On a bag palletizer's lift carriage, one piece must carry the moving end of a hanging drag chain, two limit switches and a clamp for the leads. Take as datum the midpoint of two M6 threads, 30 mm apart in height, in the carriage's side face; from there the chain's end plate faces forward 124 mm to the rear, centred 38 mm outward and 5 mm up, with M5 threads 15 mm to either side, and M12 x 1 switches look inward at the column 82 and 106 mm to the rear. The 16 x 56 mm clamp sits level 70 mm up, 74 mm to the rear and 38 mm outward, on M4 screws 48 mm apart; an M5 earth screw goes 41 mm to the rear, and chain and leads weigh under 5 kg.

Three faces are needed, square to each other: one along the carriage's side, one across the rear for the chain, and one level for the clamp. A single laser-cut blank of 5 mm S235 with two bends gives all three, with no welding. The rear switch's hole and the clamp's inner M4 hole end only 2 mm from a bend, which would pull them out of round, so these two are drilled and tapped after bending.

The main web is 60 mm high and runs back from the carriage's side face. Its rear end turns outward to take the chain's end plate. A 30 mm wide tab rises from the web's upper edge and folds outward at 70 mm for the clamp, whose M4 threads are cut in it.

The switches screw directly into the web. Five millimetres gives five turns of the M12 x 1 thread, so each can be set to its gap and locked with one nut. Load hardly matters: 5 kg on a ramp, 124 mm from the screws, is about 8 Nm on a web standing 60 mm high.

CAD program (build123d, mm):

```python
"""Chain bracket. x points forward, y outward and z up; the origin lies in the plane of the carriage's side face, 10 mm ahead of the midpoint of its two M6 threads."""

from build123d import *

CUT = Mode.SUBTRACT
FORE = (1, 0, 0)
LEFT = (0, 1, 0)


def row(pitch, count):
    return [(k - (count - 1) / 2) * pitch for k in range(count)]


CLEAR = {3: 3.4, 4: 4.5, 5: 5.5, 6: 6.6, 8: 9, 10: 11, 12: 13.5, 20: 22}
ARM_EARTH_X = 165
COLUMN = 250
COLUMN_X = 25
FACE_X = COLUMN_X + COLUMN / 2
BLOCK_H = 36
PAD_T = 10
CARRIAGE_X = FACE_X + PAD_T + BLOCK_H
CARRIAGE_T = 20
ROOT_X = CARRIAGE_X + CARRIAGE_T
BRACKET_T, BRACKET_Y, BRACKET_Z, BRACKET_H, BRACKET_SCREWS = 5, 142, 1375, 60, (-15, 15)
LIFT_SWITCH_XS = (100, 124)
CABLE_WINDOW_AT = (345, 1462)
LINK_W = 50
LINK_H = 34
CLIP_T = 8
CLIP_L = 40
CHAIN_R = 80  # no lead rolls tighter than 7.5 of its diameters
HANG_X = -23
HANG_Y = 180
HANG_Z = 980
HANG_MOVING = 420
CLIP_SCREWS = (-15, 15)
CLAMP_W = 56
CLAMP_SCREWS = row(48, 2)
CARRIAGE_CLAMP_X, CARRIAGE_TAB_W = 132, 30


def disc(d, z0, z1, at=((0, 0),), mode=Mode.ADD):
    with Locations(*[(x, y, (z0 + z1) / 2) for x, y in at]):
        Cylinder(d / 2, abs(z1 - z0), mode=mode)


def facing(at, way, x=None):
    """A place whose z points that way."""
    return Plane(at, x or (LEFT if abs(way[0]) > 0.9 else FORE), way).location


def peg(d, at, way, length, mode=Mode.ADD):
    with Locations(facing(at, way)):
        Cylinder(d / 2, length, align=(Align.CENTER, Align.CENTER, Align.MIN), mode=mode)


def folded(plane, line, t, r):
    """The section of a sheet of thickness t, bent with inside radius r along its middle line."""
    with BuildSketch(plane, mode=Mode.PRIVATE) as section:
        with BuildLine():
            FilletPolyline(*line, radius=r + t / 2)
        trace(line_width=t)
    return section.sketch


BRACKET_X = HANG_X + CHAIN_R + LINK_H / 2 + CLIP_T
HANG_CLIP_Z = HANG_Z + HANG_MOVING - CLIP_L / 2
BRACKET_TAB = CABLE_WINDOW_AT[1] - LINK_H / 2 - BRACKET_Z
BRACKET_CLAMP = [(CARRIAGE_CLAMP_X - ROOT_X, HANG_Y + y - BRACKET_Y) for y in CLAMP_SCREWS]

half, rear = BRACKET_T / 2, BRACKET_X - ROOT_X
with BuildPart() as bracket:
    extrude(folded(Plane.XY, [(-1, half), (rear + half, half), (rear + half, HANG_Y + LINK_W / 2 - BRACKET_Y)], BRACKET_T, BRACKET_T), BRACKET_H / 2, both=True)
    tab = [(half, 0), (half, BRACKET_TAB - half), (HANG_Y + CLAMP_W / 2 + 2 - BRACKET_Y, BRACKET_TAB - half)]  # for the leads' clamp
    extrude(folded(Plane.YZ.offset(CARRIAGE_CLAMP_X - ROOT_X), tab, BRACKET_T, BRACKET_T), CARRIAGE_TAB_W / 2, both=True)
    disc(4, BRACKET_TAB - BRACKET_T, BRACKET_TAB, BRACKET_CLAMP, CUT)
    for z in BRACKET_SCREWS:
        peg(CLEAR[6], (-CARRIAGE_T / 2, 0, z), LEFT, BRACKET_T, CUT)
    for x in LIFT_SWITCH_XS:
        peg(12, (x - ROOT_X, 0, 0), LEFT, BRACKET_T, CUT)  # M12 x 1
    peg(5, (ARM_EARTH_X - ROOT_X, 0, 0), LEFT, BRACKET_T, CUT)
    for y in CLIP_SCREWS:
        peg(CLEAR[5], (rear, HANG_Y + y - BRACKET_Y, HANG_CLIP_Z - BRACKET_Z), FORE, BRACKET_T, CUT)

result = bracket.part
```
